The rear stand of a sheet loader has two posts, 2318 mm apart between their inner faces, joined at three heights by this part. Its rear face carries equipment. Measured from the near post, a cabinet of about 115 kg hangs on the upper two at 1459 and 2219 mm, with M10 bolts into pads behind which the shanks need room. Two braking resistors are fixed to the top one with M5 screws at 247, 671, 797 and 1221 mm. An air unit sits on the lowest with two M5 screws at 1259 mm, 35 mm above and below the middle. On the middle one, a latch 209 mm from the near post pulls with up to 5 kN along the machine, and an M5 screw at 1259 mm, 35 mm below the middle, holds the stand's earth lead. 180 are needed a year.

The three positions carry different things, but none of the loads is large, so I make one beam with all the holes. That avoids three look-alike parts that could be welded in at the wrong height.

Box tube 120 x 120 x 5 mm in S355 is equally stiff both ways and resists twisting by the latch and the overhanging cabinet. The latch's 5 kN, close to the near post, gives about 0.95 kN m, or 12 MPa. The 5 mm wall holds an M5 thread, so the resistors and air unit need no nuts inside the tube. At the cabinet's places 11 mm holes let the bolt shanks in. All holes are in one wall and can be drilled in one setting. The length is 2318 mm, sawn square, welded between the posts and then painted. On the middle beam the lower of the air unit's two holes takes the earth lead, so a spot 15 mm across around it is masked and stays bare for the lug.

The part in OpenSCAD (millimetres):

```openscad
// Stand beam.

$fn = 96;

CLEAR_10 = 11;  // ISO 273
WALL_SCREW = 5;  // no larger than the tubes' walls are thick; every screw and nut goes in with threadlocker
POST_W = 120;
GUARD_BEAM = [120, 120];  // w across, h high
GUARD_BEAM_WALL = 5;
STAND_Y = 1219;
CABINET_Y = 680;
CABINET_SCREWS = [-380, 380];
AIR_Y = 100;
AIR_SCREWS = [-35, 35];
RESISTOR_Y = [-150, -700];
RESISTOR_SCREWS = [-212, 212];

STAND_HALF = STAND_Y - POST_W / 2;

screws = concat(
    [for (z = AIR_SCREWS) [AIR_Y, z]],
    [for (y = RESISTOR_Y, k = RESISTOR_SCREWS) [y + k, 0]]
);

module rounded_rectangle(size, r) {
    offset(r = r)
        square([size.x - 2 * r, size.y - 2 * r], center = true);
}

// A sawn length of box section along x.
module bar(section, wall, length) {
    rotate([90, 0, 90])
        linear_extrude(length)
            difference() {
                rounded_rectangle(section, 2 * wall);
                rounded_rectangle([section.x - 2 * wall, section.y - 2 * wall], wall);
            }
}

// A hole through the +Y wall.
module wall_hole(x, z, d) {
    translate([x, (GUARD_BEAM.x - GUARD_BEAM_WALL) / 2, z])
        rotate([-90, 0, 0])
            cylinder(d = d, h = 2 * GUARD_BEAM_WALL, center = true);
}

difference() {
    bar(GUARD_BEAM, GUARD_BEAM_WALL, 2 * STAND_HALF);

    for (y = CABINET_SCREWS)
        wall_hole(STAND_HALF + CABINET_Y + y, 0, CLEAR_10);

    for (s = screws)
        wall_hole(STAND_HALF + s[0], s[1], WALL_SCREW);
}
```
